120 a year, please, of a block that pulls a dust-sealing band tight. The band's tail is 19 mm wide and 0.5 mm thick and lies along a flat end plate. Two 3.4 mm holes go through it near its end, 11 mm apart across its width. The line through them is the datum.

M3 button screws, 8 mm long, come through the tail from the plate's side; their heads run in grooves in the plate. An M4 jack screw runs along the tail, on its centre line and 4 mm above it. It works in this block and pushes against a fixed clamp, drawing the tail away from the clamp with about 30 N.

At mid-adjustment the clamp's face is 10.5 mm from the datum. The block must be able to move 5 mm either way. Height across the tail is limited to 20.5 mm by neighbouring parts. It is adjusted only at service.

The adjustment sets the length along the band. With the clamp 10.5 mm away and 5 mm of movement toward it, only 5.5 mm is left on that side. The block is 10 mm long, so it reaches 5 mm and keeps 0.5 mm clear.

Across the band it is 19 mm, the same as the tail. The 8 mm thickness places the M4 thread in the middle, on the jack screw's axis, and gives the 8 mm M3 screws their full thread without coming out on top.

The two M3 threads pass on either side of the M4 hole with 2 mm of metal between them. The M4 thread runs through all 10 mm, plenty for 30 N in aluminium. The block is milled from 6061, with the jack thread made in a jig, then tumbled and anodised.

The model, in OpenSCAD:

```openscad
// Tension block. The band's end is screwed under z = 0; the jack screw runs along x.

$fn = 96;
eps = 0.01;

// n places about zero.
function row(n, pitch) = [for (k = [0 : n - 1]) (k - (n - 1) / 2) * pitch];

DECK_Z = 34;
BLOCK_H = 36;
SADDLE_Z = DECK_Z + BLOCK_H;
SADDLE_TOP = 89;
TAIL_W = SADDLE_TOP - SADDLE_Z;
CLAMP_T = 8;
TENSION_W = 10;
TENSION_ZS = row(2, 11);

module block() {
    difference() {
        translate([-TENSION_W / 2, -TAIL_W / 2, 0])
            cube([TENSION_W, TAIL_W, CLAMP_T]);
        for (y = TENSION_ZS)
            translate([0, y, -eps])
                cylinder(r = 1.5, h = CLAMP_T + 2 * eps);
        translate([0, 0, CLAMP_T / 2])
            rotate([0, 90, 0])
                cylinder(r = 2, h = TENSION_W + 2 * eps, center = true);
    }
}

block();
```
